- Holds cell and boards inside a phone stand's column, above the motor.
- Datum: pan axis and the floor of two 5.3 mm pockets at (±14.4, 2.4), where ST2.2 screws rise 7.7 mm. Front is -y.
- The motor fills the middle up to 35.8 mm; hold its four wires.
- Cell: 18.4 x 51 mm, 36 g, upright at y = 8.2, from 39.25 mm up, on a 14 mm pad squeezed to 1 mm.
- Power board: 33.1 x 31.2 x 1 mm, back at y = -1.6, centre 52.7 up; holes at x = ±13, 11.8 below centre. Its USB socket, 3.2 mm thick and on the board's back, 51.3 mm up, is pushed from the right.
- Vision board: 30.4 x 29 mm, back at y = -6.5, centre 76.3 up; holes at x = ±12.2, 1.5 above centre.
- Slides up a 17.4 mm radius tube; ceiling at 91.3 mm. At the tube's foot, up to 8.9 mm, four 4.6 mm bosses stand at (±10.3, -12) and (±12.1, 10.1); the frame and its load must slide past them. From 56.6 mm up, two screws and their bosses, up to 6.2 mm thick, stand at (±14.4, 2). Two ribs under the ceiling, at x = ±12.2, have their backs at y = -2.8; the frame's top fits between them and the bosses.
- A drop loads the cell with 150 g.
- 100,000 a year.

In a drop the cell pushes down with 0.036 kg x 150 x 9.81 = 53 N, and that sizes the shelf. As a beam 18.8 mm long, loaded through the pad, a shelf 1.9 mm thick on average and 13 mm deep sees about 22 MPa; ABS yields near 40. Gussets 5 mm deep tie it to the walls.

Rails rise from two legs beside the motor and guide the frame up the tube.

The power board slides under two catches that lap its top edge by 1.2 mm, so it needs only two screws at its foot. A block behind the USB socket backs it when a plug is pushed in askew. The vision board stands on two bosses of a 1.4 mm plate, which also separates it from the cell. A small hook on one wall takes the motor's wires.

It is one ABS moulding; only the legs' screw holes need a slide.

CAD program (CadQuery, mm):

```python
"""Frame. Two walls beside the cell, joined by its shelf and by a plate that shields it from the vision board.
The rails guide it up the tube. The part's z = 0 is the floor of the legs' pockets; the heights among the constants
count from the desk, 17.7 mm lower (FRAME_Z)."""

import math
import cadquery as cq

DRAFT = 0.6  # degrees
LEAN = math.tan(math.radians(DRAFT))
LEAD_IN = 0.3
PILOT_D = 1.75
BOSS_D = 5
SHORT_SCREW, LONG_SCREW = 6.5, 9.5
CARRIER_Z = 15.9
FLANGE_T = 2.6
LEDGE_Z = CARRIER_Z + FLANGE_T
PORT_Z = 69  # charging socket on the right flank
USB_H = 3.2
USB_L = 6.8
USB_FACE_X = 17.25
LEG_X, LEG_Y, LEG_D, LEG_POCKET = 14.4, 2.4, 5.2, 0.8
LEGS = [(-LEG_X, LEG_Y), (LEG_X, LEG_Y)]
FRAME_Z, FRAME_TOP = LEDGE_Z - LEG_POCKET, 108.4
RAIL_X, RAIL_T, RAIL_TOP = 16.8, 1.8, 74
SIDE_X, SIDE_T, SIDE_BACK, SIDE_Z = 9.4, 1.6, 7.4, 28
SIDE_RAMP = (76, 83)  # between these heights the side walls come forward to the power board
PLATE_Y, PLATE_T, PLATE_W, PLATE_Z = -2.7, 1.4, 29, 86.4
SHELF_Z, SHELF_T, SHELF_BACK, GUSSET_H = 53.9, 2, 15.4, 5
HOOK_Z, HOOK_H, HOOK_SLOT = 42.5, 5, 1  # for the motor's wires
CELL_D = 18.4
CELL_Y = 8.2
CELL_PLAY = 0.25
POWER_Y = -USB_H / 2
POWER_Z = 70.4
POWER_H = 31.2
POWER_HOLES, CATCH_X, CATCH_LAP = [(-13, -11.8), (13, -11.8)], 12.8, 1.2
VISION_Y = -6.5
VISION_Z = 94
VISION_HOLES = [(-12.2, 1.5), (12.2, 1.5)]


def figure(plane, *points):
    """A closed polygon on a plane."""
    return cq.Workplane(plane).polyline(points).close()


def peg(at, way, d, length, draft=DRAFT):
    """A boss or a core pin that narrows from its root."""
    at, way = cq.Vector(*at), cq.Vector(*way)
    if not draft:
        return cq.Workplane(obj=cq.Solid.makeCylinder(d / 2, length, at, way))
    return cq.Workplane(obj=cq.Solid.makeCone(d / 2, d / 2 - length * math.tan(math.radians(draft)), length, at, way))


def pilot(at, way, depth, d=PILOT_D):
    """The cored hole for a tapping screw, with its lead-in."""
    return peg(at, way, d, depth).union(peg(at, way, d + 2 * LEAD_IN, LEAD_IN + 0.1, 45))


def facing_front(y):
    """Sketch x and y are x and z; it extrudes toward -y."""
    return cq.Plane(origin=(0, y, 0), xDir=(1, 0, 0), normal=(0, -1, 0))


def facing_back(y):
    """Sketch x and y are -x and z; it extrudes toward +y."""
    return cq.Plane(origin=(0, y, 0), xDir=(-1, 0, 0), normal=(0, 1, 0))


def drafted_band(y, depth, low, high):
    """In the yz plane: from low to high at y, and narrowing over its depth."""
    lost = abs(depth) * LEAN
    return figure("YZ", (y, low), (y + depth, low + lost), (y + depth, high - lost), (y, high))


foot, shelf, rails, plate, top, ramp, ramp_end = (z - FRAME_Z for z in (SIDE_Z, SHELF_Z, RAIL_TOP, PLATE_Z, FRAME_TOP, *SIDE_RAMP))
floor, back, leg_in, inner = shelf + SHELF_T, PLATE_Y + PLATE_T, 2 * LEG_X - RAIL_X, SIDE_X + SIDE_T / 2

walls = (
    cq.Workplane(facing_back(POWER_Y))
    .pushPoints([(-inner, 0), (inner, 0)])
    .rect(SIDE_T, 2 * top + 2)
    .extrude(SIDE_BACK - POWER_Y, taper=DRAFT)
    .intersect(
        figure("YZ", (LEG_Y, foot), (SIDE_BACK, foot + 4), (SIDE_BACK, top - 8), (back, top - 1), (POWER_Y, top - 1), (POWER_Y, ramp_end), (LEG_Y, ramp))
        .extrude(RAIL_X, both=True)
    )
)

shelf_board = (
    drafted_band(LEG_Y, SHELF_BACK - LEG_Y, shelf, floor)
    .extrude(inner, both=True)
    .intersect(
        figure("XY", (-inner, 0), (inner, 0), (inner, SIDE_BACK - 1), (SIDE_X + 0.2, SIDE_BACK), (SIDE_X - 0.2, 12.5), (5, SHELF_BACK), (-5, SHELF_BACK),
               (0.2 - SIDE_X, 12.5), (-SIDE_X - 0.2, SIDE_BACK), (-inner, SIDE_BACK - 1))
        .extrude(top)
    )
)

gussets = (
    figure("XY", (SIDE_X - 1.5, LEG_Y), (inner, LEG_Y), (inner, SIDE_BACK - 1), (SIDE_X + 0.2, SIDE_BACK), (SIDE_X - 0.2, 12.5), (SIDE_X - 1.3, 12.5))
    .extrude(top)
    .mirror("YZ", union=True)
    .intersect(
        figure("YZ", (LEG_Y, shelf - GUSSET_H), (SIDE_BACK, shelf - GUSSET_H + 0.2), (12.5, shelf + 0.5), (LEG_Y, shelf + 0.5))
        .extrude(RAIL_X, both=True)
    )
)

frame = (
    figure(facing_front(LEG_Y), (RAIL_X, 7), (RAIL_X, rails - 2), (RAIL_X - 1, rails), (SIDE_X - 2, rails), (SIDE_X - 2, floor - 0.5),
           (inner, floor - 0.5), (inner, foot + 2), (leg_in, 7))
    .extrude(-RAIL_T)
    .mirror("YZ", union=True)
    .cut(peg((0, CELL_Y, floor - 0.5), (0, 0, 1), CELL_D + 2 * CELL_PLAY, top, 0))
    .union(walls)
    .union(shelf_board)
    .union(gussets)
    .union(
        figure("YZ", (PLATE_Y, plate), (back, plate), (back, top - 0.9), (PLATE_Y + 0.5, top), (PLATE_Y, top))
        .extrude(PLATE_W / 2, both=True)
    )
)

for x, y in LEGS:
    frame = (
        frame.union(peg((x, y, 0), (0, 0, 1), LEG_D, LONG_SCREW + 0.5, 0))
        .union(cq.Workplane(origin=(x, y - 2.4, LONG_SCREW)).box(1.3, 2.4, floor - LONG_SCREW + 2, centered=(True, False, False)))
        .cut(pilot((x, y, 0), (0, 0, 1), LONG_SCREW - 1))
    )

hook, slot = HOOK_Z - FRAME_Z, SIDE_X - HOOK_SLOT
frame = frame.union(
    figure(facing_front(LEG_Y), (inner, hook), (inner, hook + 1.2), (slot, hook + 1.2), (slot, hook + HOOK_H), (slot - 1, hook + HOOK_H), (slot - 1, hook))
    .extrude(-2.6)
)

for u, v in POWER_HOLES:  # the power board's top edge slides under two catches, and its foot is screwed
    z = POWER_Z + v - FRAME_Z
    tip = POWER_Z + POWER_H / 2 - CATCH_LAP - FRAME_Z
    catch = (
        figure("YZ", (PLATE_Y, plate + 2), (PLATE_Y, tip + 0.5), (PLATE_Y - 0.4, tip), (PLATE_Y - 1.2, tip), (PLATE_Y - 1.2, plate + 1))
        .extrude(1.3, both=True)
        .translate((math.copysign(CATCH_X, u), 0, 0))
    )
    frame = (
        frame.union(peg((u, LEG_Y, z), (0, -1, 0), BOSS_D - 0.4, LEG_Y - POWER_Y))
        .cut(pilot((u, POWER_Y, z), (0, 1, 0), SHORT_SCREW))
        .union(catch)
    )

frame = frame.union(  # backs the charging socket
    cq.Workplane(origin=(USB_FACE_X - USB_L / 2, USB_H / 2 + 0.15, PORT_Z - FRAME_Z))
    .box(4, LEG_Y - USB_H / 2 - 0.15, 6, centered=(True, False, True))
)

for u, v in VISION_HOLES:
    z = VISION_Z + v - FRAME_Z
    frame = (
        frame.union(peg((u, PLATE_Y, z), (0, -1, 0), BOSS_D - 0.6, PLATE_Y - VISION_Y))
        .cut(pilot((u, VISION_Y, z), (0, 1, 0), back - VISION_Y))
    )

result = frame
```
